A driverless vehicle backs onto its charger at 80 mm/s. If the plug misses the funnel of the charging socket, the wheels go on pushing with 420 N, and the socket must not move. This bracket holds the socket with its axis 134 mm above a machined pad. The socket's funnel is 46 mm across. The socket's base lies on the bracket's rear face; its 35 mm collar passes through, and two M4 screws hold it, 56 mm apart on a level line through the axis. The pad has two M8 threads, 36 mm ahead of that face and 40 mm apart, and ends 17 mm ahead of them. 800 vehicles a year need one each.

A plug that misses high presses on the funnel's rim, 23 mm above the axis and 157 mm above the pad, so it bends the foot with 420 × 157 = 66 N·m. I fold an angle from 8 mm S355. The weakest section is the foot at its two 9 mm holes: 50 mm of width gives 533 mm³ and 124 MPa. That is 35% of the 355 MPa yield, which leaves something for the bump at first contact.

The foot points ahead, so the push presses its toe down, and the pad bears it up to 17 mm beyond the screws. Each M8 then holds about 1.9 kN.

Plate this thick needs a generous bend, so the inner radius is 16 mm; the screw heads still clear it. The upright is 68 mm wide, with a 35.6 mm hole for the collar. At 8 mm it is thick enough to be tapped M4 directly. Zinc plating follows.

CAD program (FreeCAD, mm):

```python
"""Socket bracket. It bears the wheels' full push, should the charger's plug miss."""

import math
import FreeCAD as App
import Part
from FreeCAD import Vector

THIN = 2.5
SOCKET_Z = 174
SOCKET_Y = -326
SOCKET_BORE = 30
SOCKET_EARS = 56
SOCKET_SHEET = 8
SOCKET_BEND = 16
PAD_Z = 40
SOCKET_FEET = [(-20, -290), (20, -290)]
FREE = {3: 3.4, 4: 4.5, 5: 5.5, 6: 6.6, 8: 9}


def across(x, point):
    """A place whose z runs along the part's x, which points ahead, at a point (y, z)."""
    return App.Placement(Vector(x, *point), App.Rotation(Vector(1, 1, 1), 120))


def bore(d, deep, place):
    return Part.makeCylinder(d / 2, deep, Vector(0, 0, -deep)).transformed(place.toMatrix())


def folded(foot, high, thick, wide, radius):
    """A strip along y, bent from a foot along x to a back up z."""
    y = -wide / 2
    c = thick + radius  # the bend's centre, in x and z
    outer = c - c * math.sqrt(0.5)
    inner = c - radius * math.sqrt(0.5)
    edges = [
        Part.LineSegment(Vector(foot, y, 0), Vector(foot, y, thick)),
        Part.LineSegment(Vector(foot, y, thick), Vector(c, y, thick)),
        Part.Arc(Vector(c, y, thick), Vector(inner, y, inner), Vector(thick, y, c)),
        Part.LineSegment(Vector(thick, y, c), Vector(thick, y, high)),
        Part.LineSegment(Vector(thick, y, high), Vector(0, y, high)),
        Part.LineSegment(Vector(0, y, high), Vector(0, y, c)),
        Part.Arc(Vector(0, y, c), Vector(outer, y, outer), Vector(c, y, 0)),
        Part.LineSegment(Vector(c, y, 0), Vector(foot, y, 0)),
    ]
    profile = Part.Face(Part.Wire([e.toShape() for e in edges]))
    return profile.extrude(Vector(0, wide, 0))


SOCKET_THREADS = [(y, SOCKET_Z - PAD_Z) for y in (SOCKET_EARS / 2, -SOCKET_EARS / 2)]
SOCKET_FOOT_HOLES = [App.Placement(Vector(y - SOCKET_Y, x, SOCKET_SHEET), App.Rotation()) for x, y in SOCKET_FEET]
COLLAR_R = SOCKET_BORE / 2 + THIN

bracket = folded(54, SOCKET_Z + 25 - PAD_Z, SOCKET_SHEET, 68, SOCKET_BEND)
holes = [bore(FREE[8], SOCKET_SHEET, place) for place in SOCKET_FOOT_HOLES]
holes.append(bore(2 * COLLAR_R + 0.6, SOCKET_SHEET, across(SOCKET_SHEET, (0, SOCKET_Z - PAD_Z))))
holes += [bore(4, SOCKET_SHEET, across(SOCKET_SHEET, p)) for p in SOCKET_THREADS]

result = bracket.cut(holes)
Part.show(result)
```
